Two M2.5 screws hold a small plastic cable outlet on the flat top of a motor's encoder cover. I want a splash-proof seal under it that these screws can still compress years later, when the plastic has relaxed and they pull with perhaps 500 N together.

Take x from the outlet's front edge and y from its middle. The outlet's underside is flat, 25 long and 26 wide. Feet round the screws, 4.8 across at x = 9, y = ±9, stop it 0.8 above the cover. A neck 10.7 across goes down through the cover at x = 16.3.

The cover's flat has one corner missing: beyond x = 24 there is nothing under the outlet from y = 11 outward, on one side. Quantity: 30,000 a year.

Thin rubber hardly gives unless it can bulge sideways, so a full sheet under the outlet would be too stiff for two small screws. I cut a narrow frame instead, from 1 mm NBR of 45 Shore A; common sheet of 70 Shore A would be too stiff even so. Its area is 241 mm², and I estimate about 200 N for the squeeze to 0.8, well within the 500 N. That is to be tested.

The lands are 1.8 wide at sides and rear, and also round the two feet, where slots open to the sides let the feet through. The feet locate the frame, with 0.3 of play. The screws sit nearer the front edge, so the front land is 3 wide and balances the longer rear part about them.

Inside, the rear corners are rounded to R4. With square corners, only 0.8 of rubber would lie on metal beside the missing corner; the radius brings that to about 2. The opening passes the neck freely.

The part in build123d (millimetres):

```python
"""Encoder gasket. A narrow frame, so that two small screws draw the outlet down on its feet."""

from build123d import *

LEAD = 0.5  # radius of the opening's small corners
OUTLET_W = 26
GASKET = 1
LAND, FRONT_LAND, LAND_R = 1.8, 3, 4  # the encoder gasket: its wider front balances it about the screws, and its round rear corners pass the cover's relief
FOOT_R, FOOT_PLAY = 2.4, 0.3
SIGNAL_L = 25
SIGNAL_SCREW = (9, 9)
SIGNAL_HOLE_X = 16.3


def side_slots(screw, radius, z):
    """Two slots, round about an outlet's screws and open to its sides."""
    with BuildSketch(Plane.XY.offset(z)) as sketch:
        with Locations(*[(screw[0], side * (screw[1] + 3)) for side in (-1, 1)]):
            SlotCenterToCenter(6, 2 * radius, rotation=90)
    return sketch.sketch


def gasket_blank(length, screw):
    with BuildSketch() as sketch:
        with Locations((length / 2, 0)):
            RectangleRounded(length, OUTLET_W, 1)
        add(side_slots(screw, FOOT_R + FOOT_PLAY, 0), mode=Mode.SUBTRACT)
    return sketch.sketch


with BuildSketch() as opening:
    with Locations((FRONT_LAND, 0)):
        Rectangle(SIGNAL_L - LAND - FRONT_LAND, OUTLET_W - 2 * LAND, align=(Align.MIN, Align.CENTER))
    add(side_slots(SIGNAL_SCREW, FOOT_R + FOOT_PLAY + LAND, 0), mode=Mode.SUBTRACT)
    fillet(opening.vertices().group_by(Axis.X)[-1], LAND_R)
    fillet([v for v in opening.vertices() if v.X < SIGNAL_HOLE_X and abs(v.Y) > SIGNAL_SCREW[1] + 1], LEAD)
with BuildPart() as gasket:
    with BuildSketch():
        add(gasket_blank(SIGNAL_L, SIGNAL_SCREW))
        add(opening.sketch, mode=Mode.SUBTRACT)
    extrude(amount=GASKET)

result = gasket.part
```
